A weighing conveyor stands on four posts that come up through the lid of a sealed housing, which breathes through a membrane vent (16 l/min at 12 mbar). Each post needs a seal that keeps hose water out yet leaves the scale free: one gram is 0.01 N, so nothing may rub.

Heights are from the lid's top face. The lid is 3.04 mm sheet with a 30 mm hole on the post's axis. The post is 15.9 mm thick up to a shoulder at 9 mm, then 12 mm thick up to 15 mm, where a cross bar 12.7 mm wide lies on it. The scale is calibrated with its seals on. It sinks about 0.025 mm under a full load and can move 0.3 mm before it meets a stop.

The seal must be replaceable by hand once the conveyor is off. 5 to 35 °C, 1200 a year.

A sliding seal has friction, which changes from pack to pack. A diaphragm has a spring force, and calibration takes that out. So the boot is fixed at both ends and flexes between them.

It also feels the housing's air, which calibration can't take out: 1 mbar on the four boots lifts the scale by about 0.15 N, or 15 g. The vent keeps that off. When the housing's 3 l of air warm by 1 °C a minute, about 0.01 mbar drives the surplus out, which is 0.1 g. The vent must therefore be kept clear.

I mould it in silicone of 40 Shore A. Its skirt and crown are 1 mm thick, and the bore is 26 mm, 5 mm clear of the post all round. I estimate 0.5 N/mm for each boot, still to be measured.

Below, it snaps into the lid. A 37 mm flange lies on top and a 31.6 mm lip holds underneath, tapering to 29 mm so that it pushes in. Above, a neck with an 11.5 mm bore grips the 12 mm seat. It is 0.7 mm taller than its place, so the cross bar clamps it on the shoulder.

The mould parts at the lip's shoulder. Once the core is out, the boot folds inward and strips without slides.

The part in CadQuery (millimetres):

```python
"""Post boot. A diaphragm of 40 Shore A, snapped into the lid, whose top is z = 0. Nothing rubs; the four add an estimated 2 N/mm to the scale, and are calibrated with it"""

import cadquery as cq

SHEET = 3.04
RAIL_H = 78
JACK_H = 14
POST_TOP = 5
PLINTH_T = 18
CELL_H = 45
CELL_PAD = 3
CELL_Z = POST_TOP + PLINTH_T
CELL_TOP = CELL_H + 2 * CELL_PAD
BRIDGE_Z = CELL_Z + CELL_TOP
BRIDGE_T = RAIL_H + JACK_H - BRIDGE_Z
LOAD_POST_L = 34
LID_Z = 111
BOOT_HOLE, BOOT_BORE, BOOT_SEAT_D, BOOT_SEAT_L, BOOT_WALL = 30, 26, 12, 6, 1
BOOT_GRIP, BOOT_SQUEEZE = 0.25, 0.7  # by which a boot presses on hole and seat, and on the cross bar
BOOT_RISE = BRIDGE_Z + BRIDGE_T + LOAD_POST_L - BOOT_SEAT_L - LID_Z


hole, seat, tip, top = BOOT_HOLE / 2, BOOT_SEAT_D / 2, -SHEET - 2.5, BOOT_RISE + BOOT_SEAT_L + BOOT_SQUEEZE
bore, lip, flange, neck = BOOT_BORE / 2, hole + 0.8, hole + 3.5, seat + 2
skirt, crown = bore + BOOT_WALL, BOOT_RISE + BOOT_WALL

boot = (
    cq.Workplane("XZ")
    # grommet
    .moveTo(bore, tip)
    .lineTo(hole - 0.5, tip)
    .lineTo(lip, -SHEET - 0.5)
    .lineTo(lip, -SHEET)
    .lineTo(hole + BOOT_GRIP, -SHEET)
    .lineTo(hole + BOOT_GRIP, 0)
    .lineTo(flange, 0)
    .lineTo(flange, 2.5 - 1.5)
    .tangentArcPoint((flange - 1.5, 2.5), relative=False)
    # hat
    .lineTo(skirt + 1, 2.5)
    .tangentArcPoint((skirt, 2.5 + 1), relative=False)
    .lineTo(skirt, crown - 2)
    .tangentArcPoint((skirt - 2, crown), relative=False)
    .lineTo(neck + 0.5, crown)
    .tangentArcPoint((neck, crown + 0.5), relative=False)
    .lineTo(neck, top)
    .lineTo(seat - BOOT_GRIP, top)
    .lineTo(seat - BOOT_GRIP, BOOT_RISE)
    .lineTo(bore - 1, BOOT_RISE)
    .tangentArcPoint((bore, BOOT_RISE - 1), relative=False)
    .close()
    .revolve(360, (0, 0, 0), (0, 1, 0))
)

result = boot
```
